Link that stops a cabinet door at 100 degrees, before it reaches its neighbour's swing.
- Datum: hinge axis; x into the cabinet, y along the shut door, mm.
- Pin on the door, when shut: (6, 127.5). Pin on the frame: (60.5, 127.5).
- Both pins have shoulders 8 across and 2.5 high, under 12 mm heads.
- It passes a slot in the cabinet's front, 5 high, from y 84.5 to 138.5.
- Load: 100 N outward at the door's free edge, 268 from the hinge, with the door fully open.
- Visible and touched when the door is open; wiped with the rest.
- 800 a year.

The pins are 54.5 mm apart when the door is shut and 235.9 at 100 degrees. A flat bar with a round hole at one end and a long slot covers that range with no joint in the middle. The slot's outer end is the stop. Its inner end lies about 4 mm beyond the shut position, so it never stops the door from closing.

Fully open, the stay pulls 64 mm from the hinge axis, so 100 N at the edge becomes 100 x 268 / 64 = 420 N. The bar is 16 wide with an 8.3 slot, which leaves 3.85 mm on each side. At 2 mm thick that is 27 MPa. Two millimetres also leaves 0.5 of play under the pins' heads.

It is laser-cut from 304 stainless with no bends, then brushed, since people see it and touch its edges.

The model, in OpenSCAD:

```openscad
// Door stay. It turns on the door's pin, at the origin; the frame's pin meets the end of its slot when the door is fully open.

$fn = 96;

HALF_W = 235;
WALL = 3;  // formed ABS
BAY = 285;
SHEET_T = 1.5;
PROFILE = 30;
FRONT_X = -188;
MOUTH_X = FRONT_X - PROFILE / 2;
FASCIA_X = MOUTH_X - SHEET_T;
RAIL_W = 15;
GASKET_FITTED = 3.5;
SKIN_X = WALL - HALF_W;  // the inner face of a door's skin
INNER_X = FASCIA_X - GASKET_FITTED;
PIVOT_X = -226;
PIVOT_Y = 15;
SWING = 100;
STAY_W = 16;
STAY_T = 2;
STAY_PIN = 8;
STAY_PLAY = 0.3;
STAY_DOOR = [(SKIN_X + INNER_X) / 2, BAY / 2];
STAY_FRAME = [FRONT_X + (PROFILE + RAIL_W) / 2, BAY / 2];

pivot = [PIVOT_X, PIVOT_Y];

function turned(v, angle) = [
    v.x * cos(angle) - v.y * sin(angle),
    v.x * sin(angle) + v.y * cos(angle)
];
function pin_distance(angle) = norm(pivot + turned(STAY_DOOR - pivot, angle) - STAY_FRAME);

shut = pin_distance(0);
opened = pin_distance(SWING);

// a slot along x, its end arcs centred on x1 and x2
module slot(x1, x2, width) {
    hull()
        for (x = [x1, x2])
            translate([x, 0]) circle(d = width);
}

linear_extrude(height = STAY_T)
    difference() {
        slot(0, opened + 4, STAY_W);
        circle(d = STAY_PIN + STAY_PLAY);
        slot(shut - 4 + STAY_PLAY / 2, opened - STAY_PLAY / 2, STAY_PIN + STAY_PLAY);
    }
```
